Two of these side by side make one suspension arm of a tracked sprayer. Datum is the fixed pivot; x is to the rear, z up.

The arm carries a wheel rocker on a pin at (88, -92). Both joints run in bronze bushes with 16 mm seats. A coil-over takes hold of that same lower pin and rises at 67° from level, leaning rearward. A tie with 8 mm pilots joins the pair at (57, -40). An M6 stop screw stands at (71, -75); its head limits the rocker.

The coil-over's eye keeps the pair's inner faces 40 mm apart. From each inner face to the rocker's plate there are 6.5 mm, which the bush's flange shares.

Loads per arm: 1.5 kN upward at the lower pin in bumps, and 190 N sideways in turns. Mud and stones. Arms go left and right; 1,600 pieces a year.

The spring holds the same pin that the wheels push on, so little bending reaches the arm in its own plane: 1.5 kN upward leaves about 640 N of compression along the pair. Flat plate will do, and the side push sets its thickness.

I use 4 mm S355, laser-cut and powder coated. Half of 190 N on the 127 mm between the pins gives 12 N m. At the pivot's seat about 18 mm of width remains beside the hole, so the stress is near 250 MPa against 355, before the tie's help. In the 6.5 mm gap, 4 mm still leaves 2.5 mm for the flange and its play.

The outline keeps at least 6 mm of steel round both seats, which are reamed for the press fit. The tie's hole is drilled, and the stop's is tapped M6 in every plate, though only one of each pair uses it. That way one piece serves inner and outer, left and right.

The part in CadQuery (millimetres):

```python
"""Trailing arm, drawn flat: x is to the rear and y is up. The fixed pivot lies at (-188, 180), not at the origin."""

from math import cos, radians, sin
import cadquery as cq

PLATE_T = 4
PILOT_D = 8
BUSH_D = 16
ARM_PIVOT = (-188, 180)
BOGIE_PIN = (-100, 88)
ARM_TIE = (-131, 140)
ARM_HOLE = (-149, 114)
BOGIE_STOP_R = 24
BOGIE_STOP_AT = 134
TRAILING_ARM = [(-212, 186, 16), (-184, 205, 16), (-140, 160, 20), (-116, 148, 10), (-108, 122, 20), (-76, 92, 15), (-100, 64, 15), (-130, 104, 20), (-158, 104, 9), (-166, 134, 30)]


def outline(points, thickness):
    """A plate on XY through (x, y, corner radius)."""
    plate = cq.Workplane("XY").polyline([(x, y) for x, y, _ in points]).close().extrude(thickness)
    for x, y, radius in points:
        corner = cq.selectors.NearestToPointSelector((x, y, thickness / 2))
        plate = plate.edges("|Z").edges(corner).fillet(radius)
    return plate


def polar(radius, angle, centre=(0, 0)):
    return centre[0] + radius * cos(radians(angle)), centre[1] + radius * sin(radians(angle))


BOGIE_STOP = polar(BOGIE_STOP_R, BOGIE_STOP_AT, BOGIE_PIN)

arm = (
    outline(TRAILING_ARM, PLATE_T)
    .faces(">Z")
    .workplane(origin=(0, 0, 0))
    .pushPoints([ARM_PIVOT, BOGIE_PIN])
    .hole(BUSH_D)
    .pushPoints([ARM_TIE])
    .hole(PILOT_D)
    .pushPoints([BOGIE_STOP])
    .hole(6)
    .pushPoints([ARM_HOLE])
    .hole(5)
)

result = arm
```
